- Holds a shock absorber at each end of an air bearing stage, so that an overrunning carriage stops before its bearing faces touch.
- Datum: x from the face of the absorber's cap at rest, positive outward; z from the guide's flat aluminium floor; y from the absorber's axis.
- Absorber: M10 × 1 body, 54 mm long, from x 23 to 77, axis at z 16.5. A 3 mm lock nut fixes it from the outer side. The 9 mm cap moves 15 mm outward.
- Load: 6.6 J / (15 mm × 85%) = 520 N, outward along the axis.
- The carriage's dog follows the cap to x 15, its underside at z 11. Other moving parts pass at z 29.
- The trough's wall is 8 mm to one side, the magnet track 16 mm to the other. The guide ends at x 68.
- It must come out from above with the absorber in place.
- Clean room, no lubricant. 400 a year.

A 520 N push, 16.5 mm above the floor, tries to tip the block outward, in a slot too narrow for screws on both sides of the absorber.

- **Long toe under the dog's path.** Both M5 screws sit in a toe that reaches inward past the cap, so a key reaches them from above. The toe is 9 mm high, 2 mm below the dog. The heads sink 5.2 mm into it.
- **The toe also resists tipping.** The screws lie 63.5 and 75.5 mm from the outer edge, so each holds only about 520 × 16.5 / 139 = 62 N.
- **Body 31 × 14 × 23.5 mm.** It is threaded right through. The push runs along the thread, so 2 mm of wall beside and above it is enough, and 1 mm stays free to the trough's wall.
- **Symmetrical left and right of the axis.** The same block, turned round, serves the other end.
- **6061-T6, milled from flat bar,** tumbled and anodised. The shape is a step and three holes, so it needs no tooling.

The model, in build123d:

```python
"""Stop block.

The origin lies on the guide's floor under the middle of the body, 41.5 mm outward from the cap's face; x points outward.
STOP_Z and FLOOR_T are heights above the guide's underside.
"""

import itertools
from typing import NamedTuple
from build123d import *

UP = (0, 0, 1)
REAR = (1, 0, 0)
STANDING, HANGING = (Align.CENTER, Align.CENTER, Align.MIN), (Align.CENTER, Align.CENTER, Align.MAX)


class Thread(NamedTuple):
    """An ISO thread with its ISO 4762 head and the holes that take it."""
    d: float
    pitch: float
    clearance: float
    counterbore: float
    head: float
    key: float


M5 = Thread(5, 0.8, 5.5, 10, 8.5, 4)
M10_FINE = Thread(10, 1, 0, 0, 0, 0)  # miniature shock absorber
FLOOR_T = 21
STOP_Z = 37.5
STOP_L = 31
STOP_W = 14
STOP_H = 23.5
TOE_L, TOE_H, TOE_SCREW_X = 51, 9, (-60, -48)  # the block's screws lie ahead of the cap, where a key reaches them


class Holes(NamedTuple):
    """Like holes in one face; the mouth is widened if they are sunk, tapped or reamed."""
    name: str
    face: tuple
    mouths: list
    d: float
    depth: float
    kind: str = "plain"
    mouth_d: float = 0
    mouth_depth: float = 0
    through: bool = False


def grid(*axes):
    return list(itertools.product(*[a if isinstance(a, (list, tuple)) else [a] for a in axes]))


def tapped(name, face, mouths, thread, length, depth=None):
    return Holes(name, face, mouths, round(thread.d - thread.pitch, 2), depth or length + 3 * thread.pitch, "tapped", thread.d, length)


def sunk(name, face, mouths, thread, thickness, sink):
    return Holes(name, face, mouths, thread.clearance, thickness, "sunk", thread.counterbore, sink, True)


def named(*features):
    return {feature.name: feature for feature in features}


STOP_HOLES = named(
    sunk("screws", UP, grid(TOE_SCREW_X, 0, TOE_H), M5, TOE_H, 5.2),
    tapped("absorber", REAR, [(STOP_L / 2, 0, STOP_Z - FLOOR_T)], M10_FINE, STOP_L + 2 * M10_FINE.pitch))


def drill(*patterns):
    """Cuts hole patterns in the part that is being built."""
    for holes in patterns:
        with Locations(*[Plane(mouth, z_dir=holes.face) for mouth in holes.mouths]):
            Cylinder(holes.d / 2, holes.depth, align=HANGING, mode=Mode.SUBTRACT)
            if holes.mouth_d:
                Cylinder(holes.mouth_d / 2, holes.mouth_depth, align=HANGING, mode=Mode.SUBTRACT)


with BuildPart() as block:
    Box(STOP_L, STOP_W, STOP_H, align=STANDING)
    with Locations((-(STOP_L + TOE_L) / 2, 0)):
        Box(TOE_L, STOP_W, TOE_H, align=STANDING)
    drill(*STOP_HOLES.values())

result = block.part
```
